A rubber blade, 3 mm thick and 60 mm high, lies against the hollow front face of a squeegee beam on a floor scrubber, and something has to clamp it there evenly. The beam's face is an arc of 400 mm radius, 642 mm across its ends, and reaches from 24 to 62 mm above the blade's lower edge. Eight M4 threads lie on the arc, 42 mm above that edge and 14.3 degrees apart, symmetrical about the middle. When the robot backs over a snag, up to 600 N pulls the blade away from the beam. Cleaning staff handle the part with bare hands whenever they change the blade, and it is always wet with detergent. 2,000 a year.

Even clamping between screws 99 mm apart calls for a continuous strip. In 304 stainless it needs no paint, which screws and hands would soon wear off.

Thickness follows from the snag. Spread along the strip, 600 N is 0.83 N/mm, and between two screws it bends the strip by about 810 N mm. Beside a screw hole, where 19.5 mm of width remains, 1.5 mm thick, that is 810 / 7.3 = 111 MPa. At 1 mm it would be about 250 MPa, and 304 would yield. A snag at one point is to be tested.

The strip covers the blade from 30 to 54 mm, centred on the screws, and leaves the rubber below free to bend. It ends about 7 mm short of the beam's face on each side, so no metal corner stands out. It is laser-cut flat with its eight 4.5 mm holes, then rolled to fit the blade's 397 mm inner face. Brushing breaks the outer edges by 0.25 mm for the sake of hands, and passivation finishes it. The four corners are rounded to 5 mm in the laser cutting, because square ones with only that 0.25 mm off could cut a wet hand once the strip is loose.

The part in build123d (millimetres):

```python
"""Front strap."""

import math
from build123d import *

UP = (0, 0, 1)
HANGING = (Align.CENTER, Align.CENTER, Align.MAX)
CLEARANCE = {3: 3.4, 4: 4.5, 5: 5.5, 6: 6.6, 8: 9}
REAR_SEAT, FRONT_SEAT = (12, 396), (-30, 400)  # centre x and radius of the faces that carry the blades
BEAM_HALF = {FRONT_SEAT: 321, REAR_SEAT: 336}
BLADE = 3
NOTCH = (5, 12)
STRAP, STRAP_WIDTH, STRAP_Z, STRAP_SCREWS, STRAP_SHORT = 1.5, 24, 42, 7, 4
STRAP_EDGE = 0.25  # brushed off all round, as hands change the blades
STRAP_CORNER = 5  # laser-cut, so that the loose strip's ends don't cut a wet hand


def at(point, way=UP, x=None):
    """A place whose z points along way."""
    return Location(Plane(origin=point, x_dir=x, z_dir=way))


def polar(radius, degrees):
    return radius * math.cos(math.radians(degrees)), radius * math.sin(math.radians(degrees))


def holes(places, d, depth):
    """Holes that run from each place against its z."""
    with Locations(*places):
        Cylinder(d / 2, depth, align=HANGING, mode=Mode.SUBTRACT)


def arc_angle(seat, half):
    return math.degrees(math.asin(half / seat[1]))


def strap_screws(seat, way, out=0):
    """Places on a blade seat, facing away from the beam; way is 1 at the rear and -1 at the front."""
    reach = arc_angle(seat, BEAM_HALF[seat] - 14)
    angles = [reach * (2 * k / STRAP_SCREWS - 1) for k in range(STRAP_SCREWS + 1)]
    return [Pos(seat[0], 0, STRAP_Z) * at((*polar(seat[1] + way * out, a), 0), (*polar(way, a), 0)) for a in angles]


seat = FRONT_SEAT
way = -1
start = BLADE
thick = STRAP
low = STRAP_Z - STRAP_WIDTH / 2
high = STRAP_Z + STRAP_WIDTH / 2
half = BEAM_HALF[FRONT_SEAT] - STRAP_SHORT
notches = 0
edge = STRAP_EDGE

angle, radius = arc_angle(seat, half), seat[1] + way * (start + thick / 2)
with BuildPart() as strip:
    with BuildSketch(Plane((seat[0], 0, 0), (*polar(1, -angle), 0), (*polar(1, -angle - 90), 0))), Locations((radius, (low + high) / 2)):
        Rectangle(thick, high - low)
    revolve(axis=Axis((seat[0], 0, 0), UP), revolution_arc=2 * angle)
    fillet([e for e in strip.edges() if e.length < 2 * thick], STRAP_CORNER)
    if edge:  # all but the short seams where the rounded corners begin and end
        chamfer([e for e in strip.edges() if e.length > 2 * thick], edge)
    holes(strap_screws(seat, way, start + thick + 1), CLEARANCE[4], thick + 2)
    for k in range(notches):
        a = angle * ((2 * k + 1) / notches - 1)
        with Locations(Location((seat[0], 0, low), (0, 0, a)) * Pos(radius, 0)):
            Box(3 * thick, NOTCH[0], 2 * NOTCH[1], mode=Mode.SUBTRACT)

result = strip.part
```
